- Function: the centre-tapped winding of a push-pull transformer, two halves of 8 turns at 100 kHz and up to 15 V. Each half carries 10 A for half of the time, 7.1 A rms.
- Datum: centre of the coil, y along its axis, z away from the board.
- It is wound on a tube 9.6 mm square with 0.8 mm corners, between flanges 15.2 mm apart.
- Its ends leave on the board's side through two flange slots, 4.2 mm wide, centred on x = ±3.2, toward -y.
- They are soldered to four 1 mm pins at y = -12.7, x = ±2.54 and ±7.62. The pins are bare from 7.0 to 9.6 mm below the axis. The two inner pins are joined on the board as the centre tap.
- Tape and a second winding go over it, so between the flanges it must stay within 7.0 mm of the axis, or 7.5 mm on the board's side.

At 100 kHz current runs in about the outer 0.2 mm of copper, so I use foil 14 mm wide and 0.09 mm thick. Its 1.26 mm² carries 7.1 A at 5.6 A/mm². The two halves are wound together with film between them, which keeps them alike and closely coupled. Sixteen layers are 1.44 mm of copper; with film the build is 1.9 mm, reaching 6.7 mm from the axis.

Foil can't go round a pin, so each end gets a copper strip, 3.5 x 0.25 mm, soldered across it. One lies under the first turn and one over the last, which deepens the board's side by 0.5 mm, to 7.2 mm. Both strips of a foil share one slot, then run at two levels, 7.15 and 8 mm below the axis, with 0.6 mm between them. They fan out to their pins so that one foil's finish and the other's start land on the inner pair.

CAD program (build123d, mm):

```python
"""Battery winding. Each of its two foils has a tail under the first turn and one over the last; the inner pins are the centre tap."""

import math
from build123d import *

BORE = 7.7
TUBE_T = 0.95
TUBE_R = 0.8
BOBBIN_L = 17.2
FLANGE_T = 1
FLANGE_FOOT = 9.6
RAIL_L = 19
RAIL_END = 14.5
SLOT_X = 3.2
PIN_D = 1
PIN_GRID = 2.54
PIN_ROWS = 25.4
FOIL_W = 14
BATTERY_BUILD = 1.9
BATTERY_TAIL_W = 3.5
TAIL_T = 0.25
TAIL_KNEE, TAIL_FAN, TAIL_HIGH, TAIL_LOW = 9, 10, 7.15, 8  # they reach their two levels, then fan out to the pins
COIL_L = BOBBIN_L - 2 * FLANGE_T
TUBE = BORE + 2 * TUBE_T
BATTERY_PINS, BUS_PINS = ([k * PIN_GRID for k in (-end, -1, 1, end)] for end in (3, 2))  # unlike rows: it enters the board one way only


def layer(under, build, tails_under, tails):
    """A winding or tape over what is wound under it. On the board's side each layer of tails adds its thickness."""
    with BuildPart() as ring:
        with BuildSketch(Plane.XZ):
            for depth, count, mode in ((under + build, tails_under + tails, Mode.ADD), (under, tails_under, Mode.SUBTRACT)):
                with Locations((0, -count * TAIL_T / 2)):
                    RectangleRounded(TUBE + 2 * depth, TUBE + 2 * depth + count * TAIL_T, TUBE_R + depth, mode=mode)
        extrude(amount=COIL_L / 2, both=True)
    return ring.part


def tail(width, depth, bend, level, pins):
    """What stands out of the coil of a strip that crosses the foil at this depth. It steps to its level from y = bend, and is soldered over its pins."""
    x = math.copysign(SLOT_X, pins[0])
    with BuildPart() as strip:
        with BuildSketch(Plane.YZ):
            with BuildLine():
                FilletPolyline((0, -depth), (bend, -depth), (TAIL_KNEE, -level), (RAIL_END + width, -level), radius=2 * TAIL_T)
            trace(line_width=TAIL_T)
        extrude(amount=RAIL_L, both=True)
        with BuildSketch():
            with Locations((x, TAIL_FAN)):
                Rectangle(width, TAIL_FAN - COIL_L / 2, align=(Align.CENTER, Align.MAX))
            for pin in pins:
                SlotCenterPoint(((x + pin) / 2, (TAIL_FAN + PIN_ROWS / 2) / 2), (pin, PIN_ROWS / 2), width)
            with Locations([(pin, PIN_ROWS / 2) for pin in pins]):
                Circle(PIN_D / 2, mode=Mode.SUBTRACT)
        extrude(amount=-FLANGE_FOOT, mode=Mode.INTERSECT)
    return strip.part


first = TUBE / 2 + TAIL_T / 2
with BuildPart() as winding:
    for start, finish in (BATTERY_PINS[:2], BATTERY_PINS[2:]):
        add(tail(BATTERY_TAIL_W, first, FOIL_W / 2, TAIL_HIGH, [start]))
        add(tail(BATTERY_TAIL_W, first + BATTERY_BUILD + TAIL_T, COIL_L / 2 + TAIL_T, TAIL_LOW, [finish]))
    mirror(about=Plane.XZ, mode=Mode.REPLACE)
    add(layer(0, BATTERY_BUILD, 0, 2))

result = winding.part
```
